Satellite antennas on an autonomous vehicle must stand clear of the metal below them. This post joins an antenna to its foot.

Heights are measured from the foot's upper face:

- The antenna's underside should be 80 to 100 mm up. Its own thread is 5/8-11, female and 16 mm deep, and its underside must seat squarely.
- The foot is a disc with a central M8 screw from below, which reaches 16.6 mm into the post.
- The antenna weighs 0.4 kg; allow 2 g in any direction.
- It stands outdoors in dry weather.
- Each vehicle has two, and two vehicles are built a year.

Round, threaded at both ends and lightly loaded: this is a turned piece. I use 6061-T6 bar of 22.2 mm, which cuts cleanly and resists weather without paint.

The body is 86 mm long, and its upper end is the shoulder that the antenna seats on. Above it comes a neck of 12.5 mm, 4 mm long. This is thinner than the thread's root, so the threading tool can run out and the antenna can screw right down to the shoulder. The 5/8-11 thread follows for 10 mm. Together they stand 14 mm high and do not bottom in the antenna's 16 mm.

The lower end has an M8 thread 20 mm deep, more than the screw needs. At 2 g the antenna pushes with only 8 N, so the neck is hardly stressed. Both ends have 1 mm chamfers.

The part in CadQuery (millimetres):

```python
"""Antenna post."""

import cadquery as cq

PITCH = {3: 0.5, 4: 0.7, 5: 0.8, 6: 1, 8: 1.25, 10: 1.5, 12: 1.75}
TAP_DRILL = {3: 2.5, 4: 3.3, 5: 4.2, 6: 5, 8: 6.8, 10: 8.5, 12: 10.2}
ANTENNA_POST_L = 86
ANTENNA_THREAD = (15.875, 25.4 / 11)  # 5/8-11 UNC


def tapped(body, d, depth):
    """Blind threads up from z = 0; the tap drill goes two pitches further."""
    return (
        body.copyWorkplane(cq.Workplane("XY"))
        .circle(d / 2)
        .cutBlind(depth)
        .copyWorkplane(cq.Workplane("XY"))
        .circle(TAP_DRILL[d] / 2)
        .cutBlind(depth + 2 * PITCH[d])
    )


post = (
    cq.Workplane("XY")
    .circle(22.225 / 2)
    .extrude(ANTENNA_POST_L)
    .faces("<Z")
    .edges()
    .chamfer(1)
    .faces(">Z")
    .workplane()
    .circle(12.5 / 2)
    .extrude(4)
    .faces(">Z")
    .workplane()
    .circle(ANTENNA_THREAD[0] / 2)
    .extrude(10)
    .faces(">Z")
    .edges()
    .chamfer(1)
)
post = tapped(post, 8, 20)

result = post
```
